This is the outer shell round the front half of a delivery robot's lower body. It hides the wheels and electrics and draws off forward for service.

Datum: the floor under the drive axle, y forward, in mm.

- It continues a rear shell 500 wide outside, with a seam at y = −12.
- Inside it, the base plate is 490 wide and ends at y = 285, its corners rounded 110.
- A horizontal panel, its top face at 233, ends 4.8 inside the body's outer line. A scanner looks out just above, so nothing may rise past it.
- A rubber bumper takes the strip from 38 to 62 above the floor, from y = 74 round the front.
- A camera face of 82 by 20 is centred 165 up and ends at y = 288.
- The shell carries the bumper's backing strip and takes light knocks.
- An ABS ledge, a separate piece cemented inside its rim, lies under the panel and holds the shell by eight M4 screws from above, so the wall itself needs no fixing holes.
- It must stay clear of 13 mm sills.
- Sixty a year.

Sixty a year won't pay for a mould, so the shell is a flat 4 mm ABS blank, about 1 m long, bent hot over a form. That allows only upright walls. Two corners of R115 and straight sides follow the base plate with 1 mm to spare.

The wall runs from 33 above the floor up to 233, level with the panel, so the scanner looks over it. From y = 74 forward its lower edge is cut at 62.5, half a millimetre above the bumper. It starts 0.2 ahead of the seam line, its half of a 0.4 gap.

The camera window is 86 by 24, which leaves 2 round the camera's face. The face ends within the wall's thickness, so the shell still slides off forward. The rim is rounded 1.5 for hands and the remaining foot is chamfered 3.

The part in OpenSCAD (millimetres):

```openscad
// Front skirt.

$fn = 360;

WIDTH = 500;
LENGTH = 580;
CORNER = 115;
SKIRT_WALL = 4;
SKIRT_FOOT = 33;
SKIRT_CHAMFER = 3;
SKIRT_EDGE = 1.5;
SEAM_Y = -12;
SEAM_GAP = 0.4;
BAY_FLOOR = 233;
BUMPER_Y = 74;
BUMPER_Z = 38;
BUMPER_H = 24;
CAMERA_Z = 165;
CAMERA_FACE = [82, 20];
CAMERA_GAP = 2;
eps = 0.01;

module rounded_rectangle(size, r) {
    offset(r = r)
        square([size[0] - 2 * r, size[1] - 2 * r], center = true);
}

// The body's plan, set in by inset.
module outline(inset) {
    rounded_rectangle([WIDTH - 2 * inset, LENGTH - 2 * inset], CORNER - inset);
}

module block(x0, x1, y0, y1, z0, z1) {
    translate([x0, y0, z0])
        cube([x1 - x0, y1 - y0, z1 - z0]);
}

// One corner of the skirt's outside, its foot chamfered and its rim rounded.
module skirt_corner(top) {
    rotate_extrude()
        polygon(concat(
            [[0, SKIRT_FOOT],
             [CORNER - SKIRT_CHAMFER, SKIRT_FOOT],
             [CORNER, SKIRT_FOOT + SKIRT_CHAMFER]],
            [for (a = [0 : 6 : 90])
                [CORNER - SKIRT_EDGE + SKIRT_EDGE * cos(a),
                 top - SKIRT_EDGE + SKIRT_EDGE * sin(a)]],
            [[0, top]]
        ));
}

// The bent wall of a skirt, from y0 round the front and back to y0.
module skirt_wall(y0, top) {
    intersection() {
        difference() {
            hull()
                for (x = [-1, 1], y = [-1, 1])
                    translate([x * (WIDTH / 2 - CORNER), y * (LENGTH / 2 - CORNER), 0])
                        skirt_corner(top);
            translate([0, 0, SKIRT_FOOT - eps])
                linear_extrude(top - SKIRT_FOOT + 2 * eps)
                    outline(SKIRT_WALL);
        }
        block(-WIDTH, WIDTH, y0, LENGTH, 0, top + eps);
    }
}

difference() {
    skirt_wall(SEAM_Y + SEAM_GAP / 2, BAY_FLOOR);
    block(-WIDTH, WIDTH, BUMPER_Y, LENGTH, 0, BUMPER_Z + BUMPER_H + 0.5);
    // the camera's window
    translate([0, LENGTH / 2 + eps, CAMERA_Z])
        rotate([90, 0, 0])
            linear_extrude(SKIRT_WALL + 2 * eps)
                rounded_rectangle([for (size = CAMERA_FACE) size + 2 * CAMERA_GAP], 6);
}
```
